Main body of a 40 mm servo motor, 50,000 a year. Stations run from the mounting face, negative rearward; other positions are (across, up) from the axis.
- Machine: 40 mm square face, pilot 30 h7 by 2.5, M4 socket screws from behind at ±(-16.3, 16.3).
- Bearing 8x19x6, front at -3.6, held both ways, changed from the front. Lip seal 8x22x4, flush with the pilot.
- Stator 36.04x30, front at -14.2, held up to 98 °C and clocked by its top groove, 1.9 wide and 0.55 deep. The coils' end insulation reaches -9.4.
- Rear closure at -55: spigot 36.27x2.8, M2.5 screws at ±(14.5, 16.3) and ±(17, 12).
- Cable cap on top, centred at -42.5: M2 screws ±6.8 along, ±8 across. Three 1.2 mm cores enter at -50.2; M3 earth screw at -45.4, -1.3 across.
- 78 N sideways at +20, 54 N axial, 0.95 N m, 34 W heat, IP65.

The stator's heat must reach the machine, and bearing and stator must share the pilot's axis. One A380 die casting does both, and 50,000 a year pays for its die.

Bearing seat, snap-ring groove and seal seat all open forward, so they are turned together with the pilot. The stator's bore is 36.0 mm, for 0.04 mm of interference. Behind it the mouth widens to 36.3 mm, so the warm housing lets the stack start freely. A 1.5 mm hole takes a pin for the stack's groove, because heat loosens the grip.

Grooves in two corners admit the M4 heads. Round the stator they leave 1.4 mm of wall at their roots, against 1.9 mm on the flats. The other two corners hold the M2.5 threads.

Under the cap, a 3 x 8 mm slot passes the cores. The wall there is too thin for a good M3 thread, so a pad 2.7 mm high lengthens it to about 4.5 mm. The M2 holes lie 8 mm off centre, where the round bore leaves more metal.

The part in FreeCAD (millimetres):

```python
"""Housing."""

import math
import FreeCAD as App
import Part
from FreeCAD import Vector

side, corner_r, flange_t = 40, 3, 5
pilot_d, pilot_h = 30, 2.5
bolt_circle, bolt_hole_d, bolt_angles = 46, 4.5, (135, 315)
groove_wall, groove_r, groove_edge_r = 12.4, 4.5, 1
housing_l = 55
barrel_inset = 0.1  # the fine step behind the flange
housing_z = -housing_l
lead_in = 0.4
metric = {2: (0.4, 1.6, 2.2), 2.5: (0.45, 2.05, 2.7), 3: (0.5, 2.5, 3.4)}
front_bearing = (8, 19, 6)
lip_seal = (8, 22, 4)
front_bearing_z = -3.6
front_seat_fit = 0.01
front_shoulder_z = front_bearing_z - front_bearing[2]
seal_z = pilot_h - lip_seal[2]
abutment_d = 17
bore_clip_groove_d = 19.6
bore_clip_groove_w = 1.1
bore_clip_t = 1
bore_clip_play = 0.02  # at the groove's front wall, which sets the rotor's end play; the rest of the groove lies behind the bearing's face
bore_clip_groove_z = front_bearing_z + bore_clip_t + bore_clip_play - bore_clip_groove_w
stator_d = 36
sheet_t, sheets = 0.5, 60
stack_l = sheet_t * sheets
stack_front_z = -14.2
stack_rear_z = stack_front_z - stack_l
key_pin_d = 1.5
key_pin_x = 0.6
mouth_d, mouth_z = 36.3, stack_rear_z - 0.8  # the stator slides freely as far as its key pin
relief_d, relief_z = 35.4, -10.3
boss_d, boss_z, pocket_z, pocket_d, core_draft = 22.2, -10.5, -3.5, 33.8, 1
wire_slot_w, wire_slot_l, wire_slot_z = 3, 8, -50.2
shield_screw_at, cover_screw_at = (14.5, 16.3), (17, 12)
housing_tap_l, housing_drill_l = 5.5, 7.5
cap_draft = 3
power_cap_z, power_screw_x, power_screw_y = -42.5, 6.8, 8
earth_at, earth_pad, earth_pad_h, earth_pad_r, earth_pad_slope = (-2.9, -1.3), (-5.9, 1.9, -4.3, 1.7), 2.7, 2.2, 47  # pad: rear, front, near and far side
# The seat's x runs along the housing's z, its y along x and its z outward along y
power_seat = App.Placement(Vector(0, side / 2 - barrel_inset, power_cap_z), App.Rotation(Vector(1, 1, 1), -120))
power_screws = [(x, y) for x in (-power_screw_x, power_screw_x) for y in (-power_screw_y, power_screw_y)]


def polar(r, angle):
    return r * math.cos(math.radians(angle)), r * math.sin(math.radians(angle))


def opposite(at):
    return [at, (-at[0], -at[1])]


bolt_holes = [polar(bolt_circle / 2, a) for a in bolt_angles]


def revolved(*corners):
    """A half section turned about the z axis, from (diameter, station) corners."""
    points = [Vector(d / 2, 0, z) for d, z in corners]
    face = Part.Face(Part.makePolygon(points + points[:1]))
    return face.revolve(Vector(0, 0, 0), Vector(0, 0, 1), 360)


def rounded_outline(corners, z):
    """A closed wire at a station, from right-angled (x, y, radius) corners."""
    points = [Vector(x, y, z) for x, y, r in corners]
    arcs = []
    for i, p in enumerate(points):
        r = corners[i][2]
        back = (points[i - 1] - p).normalize()
        ahead = (points[(i + 1) % len(points)] - p).normalize()
        arcs.append((p + back * r, p + (back + ahead) * (r * (1 - math.sqrt(0.5))), p + ahead * r))
    edges = []
    for i, arc in enumerate(arcs):
        edges.append(Part.Arc(*arc).toShape())
        edges.append(Part.LineSegment(arc[2], arcs[(i + 1) % len(arcs)][0]).toShape())
    return Part.Wire(edges)


def frame_outline(z, wall=None, edge_r=groove_edge_r, inset=0):
    """The square section at a station; with wall, it has the two bolt grooves."""
    h, r = side / 2 - inset, corner_r - inset
    if wall:
        corners = [(h, h, r), (-wall, h, edge_r), (-wall, wall, groove_r), (-h, wall, edge_r),
                   (-h, -h, r), (wall, -h, edge_r), (wall, -wall, groove_r), (h, -wall, edge_r)]
    else:
        corners = [(h, h, r), (-h, h, r), (-h, -h, r), (h, -h, r)]
    return Part.Face(rounded_outline(corners, z))


def drill_point(d):
    return d / 2 * math.tan(math.radians(20))


def drilled_from_behind(at, z, d, depth, thread_l):
    """A blind hole up from z: the thread at its major diameter, then the tap drill with its point."""
    drill = metric[d][1]
    hole = revolved((0, 0), (d, 0), (d, thread_l), (drill, thread_l), (drill, depth), (0, depth + drill_point(drill)))
    return hole.translated(Vector(at[0], at[1], z))


def housing_skin():
    flange = frame_outline(0).extrude(Vector(0, 0, -flange_t))
    barrel = frame_outline(-flange_t, groove_wall, inset=barrel_inset).extrude(Vector(0, 0, flange_t - housing_l))
    return flange.fuse(barrel)


def housing_pocket():
    """The cast ring of room round the front bearing's boss: (diameter, station) corners."""
    lean = 2 * (pocket_z - boss_z) * math.tan(math.radians(3 * core_draft))
    return [(pocket_d + lean / 3, relief_z), (pocket_d, pocket_z - 1), (pocket_d - 2, pocket_z), (boss_d + lean + 2, pocket_z), (boss_d + lean, pocket_z - 1), (boss_d, boss_z)]


def housing_room():
    """Mouth H7, stator seat JS6 with its shoulder, and the pocket: (diameter, station) corners from the mouth inward"""
    return [(mouth_d, mouth_z), (stator_d, mouth_z + 0.5), (stator_d, stack_front_z), (relief_d, stack_front_z), (relief_d, relief_z), *housing_pocket()]


def earth_pad_body():
    """The earth screw's pad under the power cap; one side slopes so that it leaves the die"""
    rear, front, near, far = earth_pad
    sections = []
    for z in (-0.5, earth_pad_h):
        lean, run = ((earth_pad_h - z) * math.tan(math.radians(a)) for a in (cap_draft, earth_pad_slope))
        x0, x1, y0, y1 = rear - lean, front + lean, near - lean, far + run
        sections.append(rounded_outline([(x, y, earth_pad_r) for x, y in ((x1, y1), (x0, y1), (x0, y0), (x1, y0))], z))
    return Part.makeLoft(sections, True, True).transformed(power_seat.toMatrix())


def wire_slot(z, depth):
    """The slot's body on the power seat, from z down."""
    x, r = wire_slot_z - power_cap_z, wire_slot_w / 2
    s = wire_slot_l / 2 - r
    a, b, c, d = Vector(x + r, -s, z), Vector(x + r, s, z), Vector(x - r, s, z), Vector(x - r, -s, z)
    outline = Part.Wire([
        Part.LineSegment(a, b).toShape(),
        Part.Arc(b, Vector(x, s + r, z), c).toShape(),
        Part.LineSegment(c, d).toShape(),
        Part.Arc(d, Vector(x, -s - r, z), a).toShape(),
    ])
    return Part.Face(outline).extrude(Vector(0, 0, -depth))


seat_d, groove_z = front_bearing[1] - front_seat_fit, bore_clip_groove_z + bore_clip_groove_w
pilot = revolved((0, 0), (pilot_d, 0), (pilot_d, pilot_h - lead_in), (pilot_d - 2 * lead_in, pilot_h), (0, pilot_h))
housing = housing_skin().fuse(earth_pad_body()).fuse(pilot).removeSplitter()
housing = housing.cut(revolved((0, housing_z), (mouth_d + 2 * lead_in, housing_z), (mouth_d, housing_z + lead_in), *housing_room(), (0, boss_z)))
# Bearing seat M7 with its circlip groove, and the lip seal's seat H8: both open to the front, so they are cut with the pilot
housing = housing.cut(revolved(
    (0, boss_z), (abutment_d, boss_z), (abutment_d, front_shoulder_z), (seat_d, front_shoulder_z), (seat_d, bore_clip_groove_z), (bore_clip_groove_d, bore_clip_groove_z),
    (bore_clip_groove_d, groove_z), (seat_d, groove_z), (seat_d, seal_z - 0.3), (seat_d + 0.6, seal_z), (lip_seal[1], seal_z), (lip_seal[1], pilot_h - lead_in),
    (lip_seal[1] + 2 * lead_in, pilot_h), (0, pilot_h)))
for x, y in bolt_holes:
    housing = housing.cut(Part.makeCylinder(bolt_hole_d / 2, flange_t, Vector(x, y, -flange_t)))
# Tapped holes for the end shield's and the cover's screws
for at in opposite(shield_screw_at) + opposite(cover_screw_at):
    housing = housing.cut(drilled_from_behind(at, housing_z, 2.5, housing_drill_l, housing_tap_l))
# Slot for the phase cores, the key pin's hole, M3 for the earth and four M2 holes under the cap
cap_depth = earth_pad_h + flange_t
cap_cuts = [wire_slot(earth_pad_h, cap_depth)]
for (x, y), r in [((key_pin_x, 0), key_pin_d / 2), (earth_at, 1.5)] + [(at, 1) for at in power_screws]:
    cap_cuts.append(Part.makeCylinder(r, cap_depth, Vector(x, y, -flange_t)))
for tool in cap_cuts:
    housing = housing.cut(tool.transformed(power_seat.toMatrix()))

result = housing
Part.show(result)
```
